Design the rear half of the wall round a crank and its connecting rod, which keeps hands out on 150 boring machines a year. From the vertical crank axis at the level of the case's floor, the lid lies 151 mm up, is 312 mm wide and reaches 222 mm back with its rear corners cut off by 45 mm; its hinge sits on the middle of the rear wall with two M4 screws, 26 mm apart and 137 mm up. The front half of the wall meets this one at the right, on the crank's cross line, while at the left a travelling guard 80 mm wide, centred on that line and hanging down to 6 mm above the floor's level, slides in and out of the case.

The wall follows the lid's edge, so I fold it from one strip of 2 mm DC01, 151 mm high, with four 45 degree bends. A single strip has no seams at the corners, and its straight foot can be welded round the floor.

The two legs differ. The right one runs forward to the crank's line, where it meets the front half. The left one stops 45 mm behind that line, which leaves 5 mm beside the travelling guard. It is cut back over its full height because the guard hangs almost to the floor; a sill there would be struck at every stroke.

For the hinge there are two 5.4 mm holes that take M4 clinch nuts. A thread in the sheet itself would have only 2 / 0.7 = 2.9 turns, too few for a lid that is opened again and again.

CAD program (build123d, mm):

```python
"""Case back. The origin lies 60 behind the crank axis, at the level of the case's floor; y runs backward."""

from build123d import *

UP = (0, 0, 1)
RIGHT = (1, 0, 0)
FRONT = (0, -1, 0)
BACK = (0, 1, 0)
CUT = Mode.SUBTRACT
CLINCH = 5.4  # the hole of an M4 clinch nut


def about(middle, width):
    return (middle - width / 2, middle + width / 2)


def grid(xs, ys, zs):
    xs, ys, zs = (v if isinstance(v, (list, tuple)) else [v] for v in (xs, ys, zs))
    return [(x, y, z) for x in xs for y in ys for z in zs]


CASE, CASE_CORNER, CASE_HIGH, SHEET = (312, 324), 45, 151, 2
CASE_SET_BACK = 60  # from the crank axis back to the middle of the case
CASE_HINGE_SCREWS = grid(about(0, 26), CASE[1] / 2, CASE_HIGH - 14)


def block(x, y, z, mode=Mode.ADD):
    """A box between two values on each axis."""
    with Locations((sum(x) / 2, sum(y) / 2, sum(z) / 2)):
        Box(abs(x[1] - x[0]), abs(y[1] - y[0]), abs(z[1] - z[0]), mode=mode)


def boss(d, points, way, length, mode=Mode.ADD):
    with Locations(*[Plane(p, z_dir=way).location for p in points]):
        Cylinder(d / 2, length, align=(Align.CENTER, Align.CENTER, Align.MIN), mode=mode)


def drill(d, points, way, depth):
    boss(d, points, way, depth, CUT)


def outline(points, plane=Plane.XY):
    """A polygon; a third number rounds that corner."""
    area = sum(a[0] * b[1] - b[0] * a[1] for a, b in zip(points, [*points[1:], points[0]]))
    with BuildSketch(plane) as sketch:
        Polygon(*[p[:2] for p in (points if area > 0 else points[::-1])], align=None)
        for u, v, radius in (p for p in points if len(p) == 3):
            fillet(sketch.vertices().sort_by_distance((u, v, 0))[0], radius)
    return sketch.sketch


def across(axis, value):
    """The sketch plane square to an axis: (y, z) for X, (x, z) for Y, (x, y) for Z."""
    return {"X": Plane.YZ.offset(value), "Y": Plane.XZ.offset(-value), "Z": Plane.XY.offset(value)}[axis]


def prism(axis, span, points, mode=Mode.ADD):
    extrude(outline(points, across(axis, span[0])), span[1] - span[0], dir={"X": RIGHT, "Y": BACK, "Z": UP}[axis], mode=mode)


def octagon(width, depth, corner):
    a, b = width / 2, depth / 2
    return [(-a, corner - b), (corner - a, -b), (a - corner, -b), (a, corner - b), (a, b - corner), (a - corner, b), (corner - a, b), (-a, b - corner)]


def folded(path, thick, radius=None):
    """The section of a bent sheet that lies to the left of the path."""
    radius = radius or thick
    ways = [(Vector(b) - Vector(a)).normalized() for a, b in zip(path, path[1:])]
    near, far = [], []
    for point, a, b in zip(path, [ways[0], *ways], [*ways, ways[-1]]):
        shift = Vector(-a.Y - b.Y, a.X + b.X) * (thick / (1 + a.dot(b)))
        turn = a.cross(b).Z
        radii = ((), ()) if abs(turn) < 1e-6 else ((radius + thick,), (radius,))[::1 if turn > 0 else -1]
        near.append((*point, *radii[0]))
        far.append((point[0] + shift.X, point[1] + shift.Y, *radii[1]))
    return near + far[::-1]


def case_wall(side, sill):
    """The front (1) or rear (-1) half of the crank case, with half of the gap for rod and travelling guard over the sill."""
    path = [(-CASE[0] / 2, -side * CASE_SET_BACK), *octagon(*CASE, CASE_CORNER)[:4], (CASE[0] / 2, -side * CASE_SET_BACK)]
    prism("Z", (0, CASE_HIGH), folded([(side * u, side * v) for u, v in path], SHEET))
    block(about(-CASE[0] / 2, 10), about(-CASE_SET_BACK, 90), (sill, CASE_HIGH), CUT)


with BuildPart() as part:
    case_wall(-1, 0)
    drill(CLINCH, CASE_HINGE_SCREWS, FRONT, SHEET)

result = part.part
```
